The exoskeleton's shoe opens flat so that a helper can lay a paralysed foot in from above. Two overlapping flaps then close over the instep. This strap holds them shut at the upper instep and sets the girth.

Places count from the ball of the foot, up the instep, which rises at 18 degrees.

- Closed shoe: 104 mm wide outside, with top corners of about 35 mm radius.
- The outer flap laps 15 mm past the middle and lies 3.2 mm higher than the inner one.
- Room along the instep: from 3 mm, where another strap ends, to 78 mm, where the flaps end.
- An oval flap, 42 × 76 mm, is sewn on top, centred at 34 mm.
- Load: in the swing it helps to hold a foot assembly of about 1.2 kg to the foot.
- A helper works it with one hand. Ten a year.

One-handed closing rules out laces and buckles, so this is a hook-and-loop strap, laser cut from 1.5 mm webbing. It is sewn to the outer flap's side and runs down to the sole there, which gives a long seam. The other end is free.

The strap is 38 mm wide and lies from 10 to 48 mm up the instep, 7 mm clear of its neighbour. Laid flat it is about 180 mm long. It crosses the lap and ends on the far side, just below the bend of the shoe's top.

That leaves about 60 mm of strap beyond the lap, or 23 cm² to hook on. Even if it held the whole 1.2 kg alone, the 12 N would be about 0.5 N on each square centimetre. Pulling the free end further round tightens the shoe.

CAD program (build123d, mm):

```python
"""Instep strap."""

from build123d import *

SOLE_W = 104
OUTSOLE_T, MIDSOLE_T, INSOLE_T = 5, 10, 4
SOLE_PLATE_T = 8
PLATE_Z = OUTSOLE_T + MIDSOLE_T
INSOLE_Z = PLATE_Z + SOLE_PLATE_T
UPPER_Z = INSOLE_Z + INSOLE_T
UPPER_T = 3
WEBBING_T = 1.5
BALL_Y, BALL_H, INSTEP_SLOPE, ARCH_R = -130, 43, 18, 32  # inside, 98 wide and 250 round at the ball of the foot
INSTEP = Pos(0, BALL_Y, UPPER_Z + BALL_H) * Rot(INSTEP_SLOPE, 0, 0)  # places on the instep count from the ball, up the slope
LAP_LIFT = UPPER_T + 0.2
INSTEP_STRAP = (10, 48)
STRAP_TIP = 2
DOWN = (Align.CENTER, Align.CENTER, Align.MAX)


def over_instep(lift, thickness, rise, reach):
    """An arch of cloth across the foot, between two places on the instep. It lies lift outside the shoe's inside, and its top rise higher."""
    with BuildPart() as arch:
        with BuildSketch(Plane.XZ.offset(-reach[1])):
            for grow, mode in ((lift + thickness, Mode.ADD), (lift, Mode.SUBTRACT)):
                with Locations((0, rise + grow)):
                    RectangleRounded(SOLE_W + 2 * (grow - UPPER_T), 2 * SOLE_W, ARCH_R + grow, align=(Align.CENTER, Align.MAX), mode=mode)
        extrude(amount=reach[1] - reach[0])
        split(bisect_by=Plane(INSTEP.inverse() * Pos(0, 0, UPPER_Z)))
    return arch.part


reach = INSTEP_STRAP

with BuildPart() as band:
    add(over_instep(UPPER_T, WEBBING_T, LAP_LIFT, reach))
    with Locations((SOLE_W / 2, sum(reach) / 2, -ARCH_R - STRAP_TIP)):
        Box(SOLE_W, SOLE_W, SOLE_W, align=DOWN, mode=Mode.SUBTRACT)

result = band.part
```
